- Lifts one corner of a six-inch camera drone. Seen from above it turns anticlockwise.
- It must give 17 N at 25,000 rpm from no more than 0.22 N m, and still pull at 100 km/h.
- Below, it sits on a flat motor seat 13 mm across, with a groove 2 mm wide and 0.7 mm deep on a 9.2 mm circle to take the scar of a mould's gate. An M5 shaft passes through it.
- Above, a flanged nut 10.8 mm across clamps it. The shaft's thread starts 5.8 mm above the seat and its end is 14.8 mm above. The nut needs 6.5 mm.
- The nearest neighbouring propeller, of the same size, turns 165 mm away, centre to centre.
- Pilots break propellers and buy spares, so it should be cheap and bend before it shatters.
- 3,000 a year for new aircraft, flown outdoors at 0 to 40 °C.

Cheap, tough and made in thousands points to injection-moulded polycarbonate. The diameter is 152 mm, which leaves 13 mm to the neighbouring disc.

Three blades share the thrust. From radius 35 outward their pitch is about 80 mm, so at 25,000 rpm the air is driven at some 33 m/s, or 120 km/h, above the 100 asked for.

Each blade pulls outward with an estimated 340 N. The root is 4.8 mm thick and flares into the hub; over its 32 mm² that is 11 MPa. Outside the flare the blade has a neck: at radius 13.5, 21.7 mm² carries the 320 N from further out. That is 15 MPa, before thrust adds bending. The outer blade stays 1.2 mm thick, because we mould no polycarbonate wall under 1 mm, and thins late to a 0.4 mm trailing edge. The nose is round.

The hub is 13.4 mm across and 7 mm high, so the nut bears on it before its thread runs out. Its sides taper 2° both ways from mid-height, to leave the mould. The gate goes underneath, 4.6 mm from the axis, so that its scar lies in the seat's groove. The 5.1 mm bore slides over the shaft. Thrust and torque are to be tested.

CAD program (CadQuery, mm):

```python
"""Propeller CCW."""

import math
import cadquery as cq

DRAFT = 1
HUB_D, HUB_H, HUB_BORE, BLADES = 13.4, 7, 5.1, 3
BLADE = [(6.4, 4.9, 4.5, -4.9, 2.9, 4.8, 2, 2), (7.6, 4.4, 5.1, -4.6, 2.4, 3.7, 1, 2), (10, 4.5, 5.9, -4.9, 1.75, 3.1, 0.65, 2),  # the root flares into the hub
         (13.5, 5.2, 6.7, -5.8, 1.15, 2.65, 0.5, 2), (18, 6.4, 7.35, -7.1, 0.8, 2.2, 0.4, 3), (25, 7.8, 7.7, -8.1, 0.8, 1.8, 0.4, 4), (35, 8.3, 7.2, -8.3, 1.2, 1.45, 0.4, 6),
         (46, 7.3, 5.8, -7.7, 1.6, 1.25, 0.4, 7), (58, 5.1, 4.55, -6.8, 1.9, 1.2, 0.4, 8), (68, 2.2, 3.55, -6.1, 2.0, 1.2, 0.4, 7), (73, -0.2, 2.95, -5.7, 2.0, 1.2, 0.4, 5), (75.8, -2.6, 2.5, -5.4, 2.0, 1.2, 0.4, 3)]
CAMBER, THICKEST_AT, CHORD_STEPS = 0.04, 0.25, [0, 0.15, 0.3, 0.5, 0.75, 0.87, 0.95, 1]  # shares of the chord; the steps are their roots, close at the nose so that it comes out round


def blade_line(row, side):
    """Points from leading to trailing edge of one section: its back (1), its face (-1) or its mean line (0). All sections but the tip curve round the axis."""
    r, lead, lead_z, trail, trail_z, thick, edge, taper = row
    nose = lambda s: thick * math.sqrt(1 - (1 - s / THICKEST_AT) ** 2)
    tail = lambda s: thick - (thick - edge) * ((s - THICKEST_AT) / (1 - THICKEST_AT)) ** taper
    mean = lambda s: lead_z + (trail_z - lead_z) * s + CAMBER * (lead - trail) * 4 * s * (1 - s)
    flat = [(lead + (trail - lead) * s, mean(s) + side * (nose if s < THICKEST_AT else tail)(s) / 2) for s in (step * step for step in CHORD_STEPS)]
    return [cq.Vector(r if row == BLADE[-1] else math.sqrt(r * r - y * y), y, z) for y, z in flat]


def blade_section(row):
    back, face = blade_line(row, 1), blade_line(row, -1)
    round_the_nose = cq.Edge.makeSpline([*back[:0:-1], *face], parameters=[*(-step for step in CHORD_STEPS[:0:-1]), *CHORD_STEPS])
    return cq.Wire.assembleEdges([round_the_nose, cq.Edge.makeLine(face[-1], back[-1])])


def make_propeller_ccw():
    """A blade pulls 340 N at 25,000 rpm on a root of 32 mm2. Full thrust cones it up by 3.5, and it then bears 17 MPa at the hub and 22 MPa at most."""
    waist = HUB_H / 2 * math.tan(math.radians(2 * DRAFT))
    sections = [blade_section(row) for row in BLADE]
    skin = [face for face in cq.Solid.makeLoft(sections).Faces() if face.geomType() != "PLANE"]
    root = cq.Face.makeNSidedSurface(sections[0].Edges(), [])
    tip = cq.Face.makeFromWires(sections[-1])
    blade = cq.Solid.makeSolid(cq.Shell.makeShell([root, *skin, tip]))
    hub = (
        cq.Workplane("XZ")
        .polyline([(HUB_BORE / 2, 0), (HUB_D / 2 - waist, 0), (HUB_D / 2, HUB_H / 2), (HUB_D / 2 - waist, HUB_H), (HUB_BORE / 2, HUB_H)])
        .close()
        .revolve(360, (0, 0), (0, 1))
        .rotate((0, 0, 0), (0, 0, 1), 180 / BLADES)
    )
    blades = cq.Workplane("XY").polarArray(0, 0, 360, BLADES).eachpoint(lambda loc: blade.moved(loc))
    return hub.union(blades)


result = make_propeller_ccw()
```
